A scooter's inner steering tube slides in an outer one of 28.55 mm bore. We need the piece that closes the inner tube's foot, with two jobs. It guides the sprung button that catches the height, and it keeps a plastic sleeve from sliding off the tube's outside.

Heights run up from the tube's lower end, and depths from its axis. The tube's bore is 20.4 mm. The sleeve starts at the lower end and is 28.2 mm outside. The button's axis lies 28 mm up and points to the rider, through a 7.2 mm hole in the wall. Its guiding flange is 10.5 mm across, with its back 7.2 mm from the axis. Behind it a spring, 7.5 mm outside, needs 14.8 mm to its floor. The button's tip is 4 mm across and stands 18.2 mm from the axis; its tail ends 0.7 mm from the axis, on the same side. Its flange can't pass the hole, so the button enters the tube together with this piece. For its tip to pass the bore, it must be able to go in 8.2 mm.

Loads are small: 10 N from the spring, and the sleeve's drag. 50,000 a year.

Nothing here is loaded hard, so it is a PA6 moulding, pulled from the mould along the button's bore.

The head is a disc 27.95 mm across and 2.2 mm thick. It overlaps the sleeve's end and clears the outer tube by 0.3 mm all round. Just above it, a land 2.6 mm long and 20.49 mm across presses into the 20.4 mm bore. The rest is 20.33 mm across and slides in freely, so only the last bit of the push is tight.

A barrel across the tube carries the button. Its bore is 10.7 mm at the floor and opens slightly outward for draft, and the floor lies 7.6 mm beyond the axis, which gives the spring its 14.8 mm. The button's tail meets the floor after 8.3 mm, so its tip passes the tube's bore with 0.1 mm to spare. Between head and barrel a web about 2.6 mm thick is enough, and it keeps the section near the barrel's walls of 2 to 2.4 mm. The foot is thicker: head and land together are a solid disc of 5 mm, which sets the cooling time and may sink, so that the land grips less. The first mouldings are therefore tried in the tube, and if the land is loose, the mould is cut wider there. Once the button stands in the tube's hole, it also pins the plug in place.

The model, in FreeCAD:

```python
"""Column plug. Its head keeps the sleeve on; its barrel guides the button."""

import math

import FreeCAD as App
import Part
from FreeCAD import Vector

OUTER_D = 31.75
OUTER_WALL = 1.6
INNER_BORE = 20.4
INNER_L = 310
BUTTON_AT = 562
BUTTON_FLANGE = 10.5
BUTTON_FLOOR = 7.6
BAR_AT = 850
SOCKET_FLOOR = 6
OUTER_BORE = OUTER_D - 2 * OUTER_WALL
INNER_FROM = BAR_AT - SOCKET_FLOOR - INNER_L


def cone(r1, r2, length, x, z):
    """A cone along +x from (x, 0, z)."""
    return Part.makeCone(r1, r2, length, Vector(x, 0, z), Vector(1, 0, 0))


r, head, at = INNER_BORE / 2 + 0.045, OUTER_BORE / 2 - 0.3, BUTTON_AT - INNER_FROM

inset = 1.3 * math.tan(math.radians(3))
web = Part.makeWedge(
    -r, 0, 0, inset, -r + inset,
    r, 1.3, at, at - inset, r - inset,
).rotated(Vector(0, 0, 0), Vector(0, 0, 1), -90)

half = web.fuse(cone(7.8, 7.5, r + 1, 0, at))
plug = half.fuse(half.mirror(Vector(0, 0, 0), Vector(1, 0, 0))).removeSplitter()
plug = plug.common(Part.makeCylinder(r - 0.08, 3 * at, Vector(0, 0, -1.5 * at)))

profile = [(0, -2.2), (head - 0.4, -1.9), (head, -1.5), (head, -0.05), (r, 0), (r, 2.6), (0, 2.8)]
wire = Part.makePolygon([Vector(x, 0, z) for x, z in profile + profile[:1]])
flange = Part.Face(wire).revolve(Vector(0, 0, 0), Vector(0, 0, 1), 360)

plug = plug.fuse(flange).cut(
    cone(BUTTON_FLANGE / 2 + 0.1, BUTTON_FLANGE / 2 + 0.3, 2 * r, -BUTTON_FLOOR, at)
)

result = plug.removeSplitter()
Part.show(result)
```
